We need the panel that closes the front of a patrol robot's chassis. Heights are from the floor, widths from the centre line, and depths from the panel's front face.

It fixes with M4 screws to threads at 132 high, ±62, and 206 high, ±86 and ±114; those faces lie 2 mm deep. Side shells begin at ±146. The deck's top is 233 high and starts 40 deep; a cover above needs the edge between to slope down to 227 at the front.

It carries two M22 range sensors at 180 high, ±58, and an M16 charging socket at 200 high on the centre line. Air sensors behind it, within 36 of the centre, need openings between 140 and 175 high that no finger can enter. Two floor sensors look out beneath it, their beams 81 high at the panel.

Indoor use, 60 a year.

Everything here is a hole in a flat face plus one sloping edge, so a single folded sheet does it. I use 2 mm 5052, laser cut, with one bend of about 81 degrees. The upper lip then falls from 233 to 227 mm and stops 1 mm short of the deck.

The panel is 289.6 mm wide, which leaves 1.2 mm to each side shell for the coating and for fitting. Its lower edge is at 93 mm: it hides the floor plate, and stays 12 mm above the floor sensors' beams.

The two range sensors get 22.3 mm holes and the socket 16.2 mm, so the threads still pass after painting. Six 4.5 mm holes take the fixing screws. For the air sensors I cut four slots, 70 x 4 mm at a pitch of 8, between 144 and 172 high. They are long enough to reach both sensors and too narrow for a finger.

CAD program (build123d, mm):

```python
"""Front panel. Its front face lies on x = 357 and looks along +x; y runs across from the centre line, and z up from the floor."""

from build123d import *

DOWN = (Align.CENTER, Align.CENTER, Align.MAX)
CLEAR = {3: 3.4, 4: 4.5, 5: 5.5, 6: 6.6, 8: 9}


def grid(xs, ys):
    return [(x, y) for x in xs for y in ys]


def pair(size, about=0):
    return about - size, about + size


def outline(corners):
    """A flat face through corners (x, y) or (x, y, radius)."""
    with BuildSketch() as flat:
        Polygon(*[c[:2] for c in corners], align=None)
        for x, y, radius in (c for c in corners if len(c) > 2):
            fillet(flat.vertices().sort_by_distance((x, y, 0))[0], radius)
    return flat.sketch


def bent(points, thickness, radius):
    """Section of a bent sheet that lies to the left of a line through points."""
    ways = [(Vector(b) - Vector(a)).normalized() for a, b in zip(points, points[1:])]
    right, left = [], []
    for point, before, after in zip(points, ways[:1] + ways, ways + ways[-1:]):
        across = (before + after).rotate(Axis.Z, 90) * (thickness / (1 + before.dot(after)))
        turn = before.cross(after).Z
        radii = [(), ()] if abs(turn) < 1e-9 else [(radius + thickness,), (radius,)][::1 if turn > 0 else -1]
        right.append((*point, *radii[0]))
        left.append((point[0] + across.X, point[1] + across.Y, *radii[1]))
    return outline(right + left[::-1])


def drilled(diameter, depth):
    Cylinder(diameter / 2, depth, align=DOWN, mode=Mode.SUBTRACT)


HALF_LENGTH = 357
SHEET = 2
DECK_Z = 231  # underside
BASE_Z, BASE_T = 128, 8
BASE_TOP = BASE_Z + BASE_T
END_BRACKET_Y = 100
END_SCREW_Y = 14
END_SCREW_Z = 206
END_SCREWS = [y + offset for y in pair(END_BRACKET_Y) for offset in pair(END_SCREW_Y)]
SILL_SCREW_Y, SILL_Z = 62, BASE_Z + BASE_T / 2
SHELL_Y = 146
HEM_Z = 93
SONAR_Z = 180
FRONT_SONAR_Y = 58
PANEL_Y, PANEL_EDGE_Z, DECK_X = SHELL_Y - 1.2, 227, 317
PANEL_HOLE = 22.3  # for 22 mm panel parts
SMALL_HOLE, CHARGE_SOCKET_Z = 16.2, 200  # for 16 mm panel parts; the hand charger plugs into the front
PANEL_LINE = [(HALF_LENGTH, HEM_Z), (HALF_LENGTH, PANEL_EDGE_Z), (DECK_X + 1, DECK_Z + SHEET)]
PANEL_SCREWS = grid(END_SCREWS, [END_SCREW_Z]) + grid(pair(SILL_SCREW_Y), [SILL_Z])


def on_panel(points, inward=0):
    """Places (y, z) on the panel's front face, or inward of it, looking out."""
    return [Plane.YZ.offset(HALF_LENGTH - inward).location * Pos(y, z) for y, z in points]


def end_panel():
    with BuildPart() as panel:
        extrude(Plane.XZ * bent(PANEL_LINE, SHEET, SHEET), PANEL_Y, both=True)
        with Locations(on_panel(PANEL_SCREWS)):
            drilled(CLEAR[4], SHEET)
    return panel.part


with BuildPart() as panel:
    add(end_panel())
    with Locations(on_panel(grid(pair(FRONT_SONAR_Y), [SONAR_Z]))):
        drilled(PANEL_HOLE, SHEET)
    with Locations(on_panel([(0, CHARGE_SOCKET_Z)])):
        drilled(SMALL_HOLE, SHEET)
    with BuildSketch(Plane.YZ.offset(HALF_LENGTH)):
        with Locations((0, BASE_TOP + 22)), GridLocations(0, 8, 1, 4):
            SlotOverall(70, 4)
    extrude(amount=-SHEET, mode=Mode.SUBTRACT)

result = panel.part
```
